The last part of a robot's wrist swings ±125° about axis 5 (y) and carries the flange's reducer on axis 6 (x). Both cross at the datum. Mitre gears inside run in oil.

- Fork: cheeks at y ±61, opening to ±74 beyond z ±88; its root is at x −98 in the middle and slopes back, through x −106 at z ±18 to x −170 at z ±110.
- Drive side, y 58: reducer output 108 mm wide, sunk 3 mm, eight M8 on 84 mm, screwed from inside, each on a bonded seal 14 mm wide and 1 mm thick.
- Free side, y −58: trunnion with 100 mm pilot, eight M5 on 113 mm, O-ring.
- Nose, x 134: reducer with 104 mm spigot, twelve M5 on 122 mm, O-ring. Behind it a 62 x 16 bearing from x 56 to 72, free to float 1.5 mm each way.
- Gauge holes: four of 8 mm, at x −38, y ±30, with their floors at z ±62.

The payload asks 172 N m at axis 5, with drive peaks of 568 N m. It hangs at the arm's end, so weight matters. Ten a year.

A closed, oil-tight shell with crossing bores suits a casting. I choose A356-T6, sand cast round one core, because every kilogram here loads all the joints behind it.

The middle is a drum about axis 5, 116 mm wide and up to 82 mm in radius. It clears the cheeks by 3 mm and the fork's root by 16 mm. A neck leads to a round nose of 70 mm radius for the reducer. At full swing the neck passes the root's slope with only about 2.5 mm. Both are cast faces, so each wrist is first swung by hand to both ends, and the root is dressed wherever less than 1 mm is left.

From the free side a 100 mm bore runs almost through and stops at a 14 mm web, 11 mm thick under the reducer's recess. The M8 heads sit inside on this web, over the bonded seals that keep the oil out of their holes. At peak torque each carries 568 / 0.042 / 8 = 1.7 kN.

The nose bearing's seat is 19 mm long for a 16 mm ring and bored for a sliding fit, so that it floats. Both O-rings lie in chamfers at the bores' mouths. Two M10 plugs, on opposite sides, fill and drain the oil.

The model, in FreeCAD:

```python
"""Wrist body."""

import math
import FreeCAD as App
import Part
from FreeCAD import Vector

# rings of bolts are (pcd, count, m, start)
PITCH = {3: 0.5, 4: 0.7, 5: 0.8, 6: 1, 8: 1.25, 10: 1.5, 12: 1.75, 16: 2, 20: 2.5}
CLEAR = {3: 3.4, 4: 4.5, 5: 5.5, 6: 6.6, 8: 9, 10: 11, 12: 13.5, 16: 17.5, 20: 22}
FIT = 0.04  # play of a pilot in its bore
MILLED = 0.13  # further play of a large seat that is circled with an end mill
LEAD = 0.5  # lead-in chamfer; other cut edges that a hand meets are broken 0.3 at the bench before coating, and drawn square
WAVE_40 = dict(output=108, output_bolts=(84, 8, 8, 22.5))
WAVE_32 = dict(case=104, far=28, case_bolts=(122, 12, 5, 15))
WAVE_RECESS = 3
HAND_R, HAND_HALF, HAND_BORE, HAND_NOSE_R = 80, 58, 100, 70
HAND_MARKS, HAND_MARK_D, HAND_MARK_Z = [(-38, -30), (-38, 30)], 8, 62  # gauge holes on both sides
A6_OUT = 162
HAND_ROWS = [
    (0, -52, 52, -76, 76, 3.5),
    (60, -55, 55, -75, 75, 3),
    (86, -57.5, 57.5, -73, 73, 2.4),
    (118, -67, 67, -70, 70, 2),
    (A6_OUT - WAVE_32["far"], -HAND_NOSE_R, HAND_NOSE_R, -HAND_NOSE_R, HAND_NOSE_R, 2),
]
OIL_PLUG_Z = 78
OIL_RING_SEAT = 2.8
TRUNNION_BOLTS = (113, 8, 5, 22.5)
NOSE_BEARING_X = 56
NOSE_BEARING = (30, 62, 16)
NOSE_SHOULDER = 56
NOSE_ROOM = 70
FLOAT = 1.5
X = Vector(1, 0, 0)
Y = Vector(0, 1, 0)
Z = Vector(0, 0, 1)
FLIP = App.Placement(Vector(), App.Rotation(X, 180))


def frame(origin, z, x):
    return App.Placement(origin, App.Rotation(x, z.cross(x), z, "ZXY"))


def pos(x, y, z):
    return App.Placement(Vector(x, y, z), App.Rotation())


def polar(r, angle):
    return r * math.cos(math.radians(angle)), r * math.sin(math.radians(angle))


def spots(points, z=0, on=App.Placement()):
    """Places at (x, y) points of a frame."""
    return [on * pos(x, y, z) for x, y in points]


def ring(bolts, z=0, on=App.Placement()):
    pcd, count, m, start = bolts
    return spots([polar(pcd / 2, start + 360 * k / count) for k in range(count)], z, on)


def turn(points):
    """A turned shape about Z, from its half section through (r, z)."""
    corners = [Vector(r, 0, z) for r, z in points]
    return Part.Face(Part.makePolygon(corners + corners[:1])).revolve(Vector(), Z, 360)


def rod(d, z0, z1, on):
    return Part.makeCylinder(d / 2, abs(z1 - z0), Vector(0, 0, min(z0, z1))).transformed(on.toMatrix())


def drill(places, d, depth):
    return [rod(d, -depth, 0, place) for place in places]


def tap(places, m, depth):
    """Blind threads, each with its core hole and the drill's point."""
    core, end = (m - PITCH[m]) / 2, depth + 3 * PITCH[m]
    hole = turn([(0, 0), (m / 2, 0), (m / 2, -depth), (core, -depth), (core, -end), (0, -end - core * math.tan(math.radians(20)))])
    return [hole.transformed(place.toMatrix()) for place in places]


def seat(d, depth, on, lead=LEAD):
    """A bore with a lead-in, sunk from the frame's origin."""
    bore = turn([(0, 0), (d / 2 + lead, 0), (d / 2, -lead), (d / 2, -depth), (0, -depth)])
    return bore.transformed(on.toMatrix())


def spline(points, first, last):
    """A smooth cubic through points at unit steps of its parameter, with the given end derivatives."""
    n = len(points) - 1
    ways = [first] + [Vector()] * (n - 1) + [last]
    for _ in range(40):
        for i in range(1, n):
            ways[i] = ((points[i + 1] - points[i - 1]) * 3 - ways[i - 1] - ways[i + 1]) * 0.25
    ahead = [p + w * (1 / 3) for p, w in zip(points, ways)]
    behind = [p - w * (1 / 3) for p, w in zip(points, ways)]
    poles = [points[0], ahead[0]]
    poles += [ahead[i] * 2 - behind[i + 1] for i in range(1, n)]
    poles += [behind[n], points[n]]
    curve = Part.BSplineCurve()
    curve.buildFromPolesMultsKnots(poles, [4] + [1] * (n - 1) + [4], [float(k) for k in range(n + 1)], False, 3)
    return curve.toShape()


def section(x, y0, y1, z0, z1, n, slope):
    """The outline across X: y0 to y1 wide at z = 0, z0 to z1 high; n is 2 for an ellipse, 6 nearly square."""
    y, half, edges = (y0 + y1) / 2, (y1 - y0) / 2, []
    for high in (z1, z0):
        lean = slope * abs(high)
        fine = []
        for k in range(401):
            t = k * math.pi / 400
            r = abs(math.sin(t)) ** (2 / n) if 0 < k < 400 else 0
            fine.append(Vector(x, y + (half - lean * r) * math.copysign(abs(math.cos(t)) ** (2 / n), math.cos(t)), high * r))
        run = [0]
        for a, b in zip(fine, fine[1:]):
            run.append(run[-1] + (b - a).Length)
        points, i = [fine[0]], 0
        for k in range(1, 12):
            s = run[-1] * k / 12
            while run[i + 1] <= s:
                i += 1
            points.append(fine[i] + (fine[i + 1] - fine[i]) * ((s - run[i]) / (run[i + 1] - run[i])))
        points.append(fine[-1])
        first, last = [Vector(0, -lean, way * high).normalize() * (run[-1] / 12) for way in (1, -1)]
        edges.append(spline(points, first, last))
    return Part.Wire(edges)


def even(rows, count=12):
    """Rows at even steps, on curves that pass through the given ones and never overshoot them."""
    steps = [b[0] - a[0] for a, b in zip(rows, rows[1:])]
    rates = [[(v - u) / h for u, v in zip(a, b)] for a, b, h in zip(rows, rows[1:], steps)]
    slopes = [rates[0], *([2 * p * q / (p + q) if p * q > 0 else 0 for p, q in zip(a, b)] for a, b in zip(rates, rates[1:])), rates[-1]]
    out = []
    for i in range(count):
        s, k = i * sum(steps) / (count - 1), 0
        while k < len(steps) - 1 and s > steps[k]:
            s, k = s - steps[k], k + 1
        t, h = s / steps[k], steps[k]
        out.append([(1 + 2 * t) * (1 - t) ** 2 * a + t * (1 - t) ** 2 * h * p + t * t * (3 - 2 * t) * b + t * t * (t - 1) * h * q for a, b, p, q in zip(rows[k], rows[k + 1], slopes[k], slopes[k + 1])])
    return out


def body(rows, draft=1.5):
    """A smooth solid along X through rows (x, y0, y1, z0, z1, n), parted at z = 0."""
    slope = math.tan(math.radians(draft))
    return Part.makeLoft([section(*row, slope) for row in even(rows)], True, False, False, 8)


def cheek(side, y=0):
    """A frame on axis 5 whose Z points out of that side of the wrist."""
    return frame(Vector(0, side * y, 0), Y * side, X)


nose = A6_OUT - WAVE_32["far"]
HAND_NOSE = frame(Vector(nose, 0, 0), X, Y)
HAND_WEB = HAND_HALF - 14
OIL_PLUGS = [pos(0, 0, OIL_PLUG_Z), FLIP * pos(0, 0, OIL_PLUG_Z)]  # fill and drain
NOSE_SEAT_X, NOSE_FLOOR_X = NOSE_BEARING_X + NOSE_BEARING[2] + FLOAT, NOSE_BEARING_X - FLOAT


def hand_outside():
    low, high = Vector(HAND_R - 9, -HAND_HALF, 0), Vector(HAND_R - 9, HAND_HALF, 0)
    bulge = Part.Arc(low, Vector(HAND_R + 2, 0, 0), high).toShape()
    sides = Part.makePolygon([high, Vector(0, HAND_HALF, 0), Vector(0, -HAND_HALF, 0), low])
    drum = Part.Face(Part.Wire([bulge] + sides.Edges)).revolve(Vector(), Y, 360)
    return drum.fuse(body(HAND_ROWS)).removeSplitter()


hand = hand_outside()
hand = hand.cut(seat(HAND_BORE, HAND_HALF + HAND_WEB, cheek(-1, HAND_HALF), OIL_RING_SEAT))
hand = hand.cut(seat(WAVE_40["output"] + MILLED, WAVE_RECESS, cheek(1, HAND_HALF)))
hand = hand.cut(drill(ring(WAVE_40["output_bolts"], HAND_HALF, cheek(1)), CLEAR[8], HAND_HALF - HAND_WEB))
hand = hand.cut(tap(ring(TRUNNION_BOLTS, HAND_HALF, cheek(-1)), 5, 10))
hand = hand.cut(seat(WAVE_32["case"] + MILLED, 14, HAND_NOSE, OIL_RING_SEAT))
hand = hand.cut(rod(NOSE_ROOM, NOSE_SEAT_X - nose, 0, HAND_NOSE))
hand = hand.cut(seat(NOSE_BEARING[1] + FIT / 2, NOSE_SEAT_X - NOSE_FLOOR_X, HAND_NOSE * pos(0, 0, NOSE_SEAT_X - nose)))  # the outer ring floats
hand = hand.cut(rod(NOSE_SHOULDER, 30 - nose, 0, HAND_NOSE))
hand = hand.cut(tap(ring(WAVE_32["case_bolts"], 0, HAND_NOSE), 5, 12))
hand = hand.cut(drill([plug * pos(0, 0, 6) for plug in OIL_PLUGS], 16, 6))
hand = hand.cut(drill(spots(HAND_MARKS, HAND_R) + spots(HAND_MARKS, HAND_R, FLIP), HAND_MARK_D, HAND_R - HAND_MARK_Z))
hand = hand.cut(drill(OIL_PLUGS, 10, OIL_PLUG_Z - HAND_BORE / 2 + 2))

result = hand.removeSplitter()
Part.show(result)
```
